- The outer half of a wheel for an outdoor robot. It is joined airtight to an inner half at the wheel's centre plane, and both clamp to one hub.
- Tyre: 16.5 x 6.50-9, tubeless, 1.5 bar; bead seat 227.8 mm in diameter, the bead's outer side 65 mm from the centre plane. The tyre is levered on over the finished wheel.
- Hub: a 109.6 mm pilot passes through the middle; four M8 bolts on a 144 mm circle.
- Valve: snap-in type for an 8.8 mm hole, reached from outside.
- Load on the whole wheel: 830 N upward with 500 N sideways at the tread.
- Mud, stones and wash water. The outer side is in full view.
- Eighty wheels a year.

A round, thin, airtight dish in a run of eighty suits metal spinning over a former. I use 3 mm 5052, which is soft enough to spin and welds without leaks. The half is polished after welding, since it shows.

From the middle outward the section is a flat disc, a deep well, a slope up to the bead seat and a flared flange. The disc lies against the other half, so the bolts clamp 6 mm of metal. Its 110 mm hole centres on the hub's pilot with 0.4 mm of play.

The well is about as deep below the bead seat as the flange is high above it, some 20 mm each. With one side of the bead dropped in the well, the other side passes over the flange. Both corners of the flange's free edge are rounded to 1 mm, and the valve hole's edges to 0.5 mm: left square, they would chafe the tyre's side and nick the rubber valve as it is pulled in. The inner half's flange holds the same tyre, so I ask its designer for the same 1 mm.

The valve hole goes through the well's wall, 16 mm from the centre plane, so the stem points into the open dish. Eight 9 mm holes lie on the bolt circle, of which the hub uses four.

CAD program (FreeCAD, mm):

```python
"""Outer rim."""

import math
import FreeCAD as App
import Part
from FreeCAD import Vector

RIM_T, RIM_PILOT, WELL_R = 3, 110, 91  # the well is as deep as the flange is high, so that the tyre goes on
RIM = [(RIM_PILOT / 2, RIM_T), (WELL_R, RIM_T), (WELL_R + 2, 28), (110.4, 42), (111.4, 66), (133, 76)]  # 9 inch bead seat, 227.8
RIM_BEND, VALVE_Z, VALVE_D = 6, 16, 8.8
FLANGE_EDGE, VALVE_EDGE = 1, 0.5  # radii: the tyre's side bends over the one, the rubber valve is pulled through the other
WHEEL_PCD, WHEEL_CLOCK = 144, 55
CLEAR = {3: 3.4, 4: 4.5, 5: 5.5, 6: 6.6, 8: 9}
Z = Vector(0, 0, 1)


def polar(r, angle):
    return (r * math.cos(math.radians(angle)), r * math.sin(math.radians(angle)))


def circle(pcd, count, start=45, z=0):
    return [Vector(*polar(pcd / 2, start + 360 * k / count), z) for k in range(count)]


def drill(shape, d, points, way, depth):
    return shape.cut([Part.makeCylinder(d / 2, depth, p, way) for p in points])


def rounded(corners):
    """The face inside a polygon of (point, radius) corners; radius 0 leaves a corner sharp."""
    bends = []
    for k, (p, r) in enumerate(corners):
        a = (corners[k - 1][0] - p).normalize()
        b = (corners[(k + 1) % len(corners)][0] - p).normalize()
        half = a.getAngle(b) / 2
        trim = r / math.tan(half)
        middle = p + (a + b).normalize() * (r / math.sin(half) - r)
        bends.append((p + a * trim, middle, p + b * trim, r))
    edges = []
    for (start, middle, end, r), following in zip(bends, bends[1:] + bends[:1]):
        if r:
            edges.append(Part.Arc(start, middle, end).toShape())
        edges.append(Part.LineSegment(end, following[0]).toShape())
    return Part.Face(Part.Wire(edges))


def strip(points, t, r, edge):
    """The section of a bent sheet: its metal lies t to the left of the line, and r is the inside radius."""
    normal = Vector(0, -1, 0)
    line = [Vector(x, 0, z) for x, z in points]
    ways = [(b - a).normalize() for a, b in zip(line, line[1:])]
    lefts = [normal.cross(way) for way in ways]
    far = [p + (a + b) * (t / (1 + a.dot(b))) for p, a, b in zip(line, lefts[:1] + lefts, lefts + lefts[-1:])]
    line_radii, far_radii = [0], [0]
    for a, b in zip(ways, ways[1:]):
        far_inside = a.cross(b).dot(normal) * t > 0
        line_radii.append(r + abs(t) if far_inside else r)
        far_radii.append(r if far_inside else r + abs(t))
    line_radii.append(edge)  # the flange's free edge
    far_radii.append(edge)
    return rounded(list(zip(line, line_radii)) + list(zip(far, far_radii))[::-1])


RIM_HOLES = circle(WHEEL_PCD, 8, WHEEL_CLOCK)
VALVE_WAY = Vector(*polar(1, 192), 0)
VALVE_AT = VALVE_WAY * (WELL_R + 1) + Z * VALVE_Z

rim = strip(RIM, -RIM_T, RIM_BEND, FLANGE_EDGE).revolve(Vector(0, 0, 0), Z, 360)
rim = drill(rim, CLEAR[8], RIM_HOLES, Z, RIM_T)
rim = drill(rim, VALVE_D, [VALVE_AT - VALVE_WAY * 2], VALVE_WAY, RIM_T + 4)

# both rims of the hole, without its seam
valve_rims = [e for e in rim.Edges
              if not isinstance(e.Curve, (Part.Line, Part.LineSegment))
              and (e.CenterOfMass - VALVE_AT).Length < VALVE_D / 2]
rim = rim.makeFillet(VALVE_EDGE, valve_rims)

result = rim
Part.show(result)
```
